One side of an outdoor robot's electronics bay needs closing against rain above its frame wall, 50 a year. Heights are from the wall's top edge and depths from its outer face: the wall has four M4 threads 11 mm down, at 65 and 100 mm to each side of the middle, the neighbouring corner shells begin 147 mm to each side and are 3 mm proud of the wall, butyl tape 16 mm wide and 2 mm thick laps each joint with them from inside, up to 104 mm, and a soft lid seal comes down on a line 7 to 17 mm inside the wall's face, needing a level seat at 110 mm. The lid's weight rests elsewhere, but a hand may push the top edge with 100 N; cables run 13 mm inside the wall's face, within 20 mm of the middle, up to 106 mm high.

The panel needs a flat side and a seat for the seal, which is one bend. I cut it from 3 mm 5052-H32, so that it lies flush with the shells when screwed on the wall. It is tumbled to take the edges off, then powder coated.

It is 293.4 mm long, with 0.3 mm of gap at each end for coating and tolerance. The tape closes these gaps up to the bend, but from there to the seal they are open and rain can drip in. So I ask the tapes' designer to make each one 20 mm longer, so that it goes on round the bend and under the lip to 17 mm inside the wall's face. There it hangs down to 105 mm, lower than the cables' top, but it stays 139 mm from the middle and so clear of them. The panel needs no change for this, as its lip reaches 2 mm further in than the tape. It goes on with the lid open, front end first, so that the tape there slips in behind the front shell, and the rear shell follows. The model shows only the panel, without the tapes. The side runs from 23 mm below the wall's edge, so water drips off outside, to 110 mm above. Four 4.5 mm holes take the M4 screws.

At the top a lip turns inward to 19 mm inside the wall's face. It carries the full width of the seal, stays above the cables and stiffens the free edge. A push of 100 N there bends the sheet at the wall's edge with 100 x 0.11 = 11 N m, or 25 MPa over the panel's length. If only a third of the length took part, it would still be under half the yield.

The part in FreeCAD (millimetres):

```python
"""Right panel, where it sits on the robot: z is the height above the ground, the wall's top edge is at z = 245, its outer face at y = -174, and -y points outward."""

import math
import FreeCAD as App
import Part
from FreeCAD import Vector

Y = Vector(0, 1, 0)
CLEAR = {3: 3.4, 4: 4.5, 5: 5.5, 6: 6.6, 8: 9}
SKIN_Y = 177
SKIN_T = 3
JOINT_X = 147
SHELL_TOP = 355
PANEL_LOW = 222
PANEL_BOLT_X = (-100, -65, 65, 100)
PANEL_BOLT_Z = 234
PANEL_LIP = 155


def folded(side, x):
    """The edge view of bent sheet, in the plane at x: the wall, the bend and the lip."""
    inner, outer = SKIN_T, 2 * SKIN_T
    bend_y, bend_z = SKIN_Y - outer, SHELL_TOP - outer

    def point(y, z):
        return Vector(x, side * y, z)

    def bend(radius):
        share = radius * math.sqrt(0.5)
        return Part.Arc(
            point(bend_y + radius, bend_z),
            point(bend_y + share, bend_z + share),
            point(bend_y, bend_z + radius),
        ).toShape()

    def line(a, b):
        return Part.LineSegment(point(*a), point(*b)).toShape()

    return Part.Face(Part.Wire([
        line((SKIN_Y, PANEL_LOW), (SKIN_Y - SKIN_T, PANEL_LOW)),
        line((SKIN_Y - SKIN_T, PANEL_LOW), (SKIN_Y - SKIN_T, bend_z)),
        bend(inner),
        line((bend_y, SHELL_TOP - SKIN_T), (PANEL_LIP, SHELL_TOP - SKIN_T)),
        line((PANEL_LIP, SHELL_TOP - SKIN_T), (PANEL_LIP, SHELL_TOP)),
        line((PANEL_LIP, SHELL_TOP), (bend_y, SHELL_TOP)),
        bend(outer),
        line((SKIN_Y, bend_z), (SKIN_Y, PANEL_LOW)),
    ]))


def panel_bolts(side):
    return [Vector(x, side * SKIN_Y, PANEL_BOLT_Z) for x in PANEL_BOLT_X]


def side_panel(side):
    width = 2 * JOINT_X - 0.6
    sheet = folded(side, -width / 2).extrude(Vector(width, 0, 0))
    out = Y * side
    holes = [Part.makeCylinder(CLEAR[4] / 2, SKIN_T + 2, p + out, out * -1) for p in panel_bolts(side)]
    return sheet.cut(Part.makeCompound(holes))


panel = side_panel(-1)

result = panel
Part.show(result)
```
